A pull handle beside a power supply's fan needs an anchor for its right foot, which brings 75 N straight forward through a 2.5 mm screw. Measured in mm from the case's front lower left corner (x right, y back, z up), the screw enters from the right at x 43.2, y -4.4, z 19.3, the foot has a recess 0.8 deep and 8.2 high reaching forward to y -7.95, and the fan ends at x 41.6 while the inlet's flange begins at x 43.8. Floor (z 0 to 0.8) and cover (z 38 to 38.8) each offer an edge notch from y 4.9 to 11.1, the front plate (y 0 to 0.8) can't take load but has a slot through to the foot at x 41.2 to 43.4 and z 14.3 to 24.3, fan leads must cross at z 28 to 33 just behind that plate, and 200,000 are needed a year.

Only 2.2 mm lies between fan and inlet, so the bracket is a flat blank of 0.8 mm galvanised steel with no bends, cut in a progressive die.

It works as an upright beam. Pegs 6 mm long at both ends sit in the notches with 0.1 mm of play, and the ear reaches forward from the middle. Each peg takes about 37 N on 0.8 x 0.6 mm beside its rounded corner, or 77 MPa.

Above the ear the front edge is cut back to y 5 to let the leads through, which leaves a beam 8 mm deep. There the moment is 37 × 15 = 560 N·mm on 0.8 × 8² / 6 = 8.5 mm³, or 66 MPa, low for this steel.

The ear is 8 mm high to fill the foot's recess, so the handle can't turn on its screw. Its 120° countersink keeps the screw head flush within the thin sheet.

CAD program (FreeCAD, mm):

```python
"""Handle bracket. The handle's right ear on a beam from floor to cover, cut back above for the fan's leads."""

import math

import FreeCAD as App
import Part
from FreeCAD import Vector

H = 38.8
T, R = 0.8, 0.8  # sheet, inside radius of the case's bends
B = T + R  # the case's bends end this far from its outside faces
SEAM = 0.2
CSK_CONE = 120
FAN_X = 21.6
HANDLE_W = 2 * FAN_X
HANDLE_Z = 19.3
EAR_L, EAR_H, EAR_HOLE_Y = 7.8, 8, -4.4
EAR_CSK = 4.7
EAR_HOLE = 2.8
BRACKET_L, BRACKET_PEGS, BRACKET_PLAY = 13, (5, 11), 0.1  # its pegs take the pull into floor and cover


def outline_plate(*corners):
    """The sheet from corners (y, z) or (y, z, radius)."""
    points = [Vector(HANDLE_W - T, c[0], c[1]) for c in corners]
    outline = Part.makePolygon(points + points[:1])
    plate = Part.Face(outline).extrude(Vector(T, 0, 0))
    for y, z, radius in (c for c in corners if len(c) == 3):
        corner = Vector(HANDLE_W - T / 2, y, z)
        edge = min(plate.Edges, key=lambda e: e.CenterOfMass.distanceToPoint(corner))
        plate = plate.makeFillet(radius, [edge])
    return plate


(front, rear), ear, face = BRACKET_PEGS, [HANDLE_Z + k * EAR_H / 2 for k in (-1, 1)], T + SEAM
top = H - T - BRACKET_PLAY
bracket = outline_plate(
    (-EAR_L, ear[0], 0.5), (face, ear[0], 0.4), (face, ear[0] - 3, 2), (front, 2 * B, 2),
    (front, 0, 0.2), (rear, 0, 0.2), (rear, T), (BRACKET_L, T, 0.5),
    (BRACKET_L, top, 0.5), (rear, top), (rear, H, 0.2), (front, H, 0.2),
    (front, ear[1], 3), (-EAR_L, ear[1], 0.5),
)
hole_at, inward = Vector(HANDLE_W, EAR_HOLE_Y, HANDLE_Z), Vector(-1, 0, 0)
csk_depth = EAR_CSK / 2 / math.tan(math.radians(CSK_CONE / 2))
bracket = bracket.cut(Part.makeCylinder(EAR_HOLE / 2, T, hole_at, inward))
bracket = bracket.cut(Part.makeCone(EAR_CSK / 2, 0, csk_depth, hole_at, inward))

result = bracket
Part.show(result)
```
